An aluminium drone arm, 30 mm tube with a 0.8 mm wall, is bonded into a hinge barrel 34 mm across. We want a pin straight through both, so that the arm can't turn or pull out if the bond fails. The barrel has a reamed 4.0 mm hole right through, countersunk 90° to 6.2 mm at the top; the tube's hole is 4.1 mm. A locking sleeve with a 34.2 mm bore slides over the barrel, so neither end may stand proud. Inside the tube a 9 mm braided bundle of leads runs with its side 2.5 mm from the pin's axis and slides whenever the arm folds. Worst pull: the laden aircraft hung by one arm, 144 N. It gets wet. Eight per aircraft, 1,600 a year.

Strength isn't the issue: 144 N over two shear planes of a 4 mm pin is under 6 MPa. Staying in, staying flush and not chafing the leads decide the design.

A slotted spring pin would hold, but its slot could catch the braid, which passes only 0.5 mm away. So this is a solid, smooth pin, turned from 7075 aluminium to save weight. At 4.03 mm it presses into the barrel's 4.0 mm hole and still passes the tube's hole freely.

A 90° head, 5.6 mm across, stops in the countersink 0.3 mm below the surface, so the pin can't be driven too far. At 33.4 mm overall, the other end also lies 0.3 mm under the barrel's skin, clear of the sleeve. The tip tapers by 0.2 mm a side over 0.3 mm, to start it straight in the hole.

The part in FreeCAD (millimetres):

```python
"""Cross pin."""

import FreeCAD as App
import Part
from FreeCAD import Vector

CROSS_PIN_D = 4.03
CROSS_PIN_END = 16.7
CROSS_PIN_HEAD_D = 5.6


def half_section(points):
    """The half section of a round piece, from (radius, place) points."""
    corners = [Vector(r, 0, a) for r, a in points]
    return Part.Face(Part.makePolygon(corners + corners[:1]))


CROSS_PIN_OUT = [
    (CROSS_PIN_D / 2 - 0.2, -CROSS_PIN_END),
    (CROSS_PIN_D / 2, 0.3 - CROSS_PIN_END),
    (CROSS_PIN_D / 2, CROSS_PIN_END - (CROSS_PIN_HEAD_D - CROSS_PIN_D) / 2),
    (CROSS_PIN_HEAD_D / 2, CROSS_PIN_END),
]

pin = half_section([(0, -CROSS_PIN_END), *CROSS_PIN_OUT, (0, CROSS_PIN_END)]).revolve(
    Vector(0, 0, 0), Vector(0, 0, 1), 360
)

result = pin
Part.show(result)
```
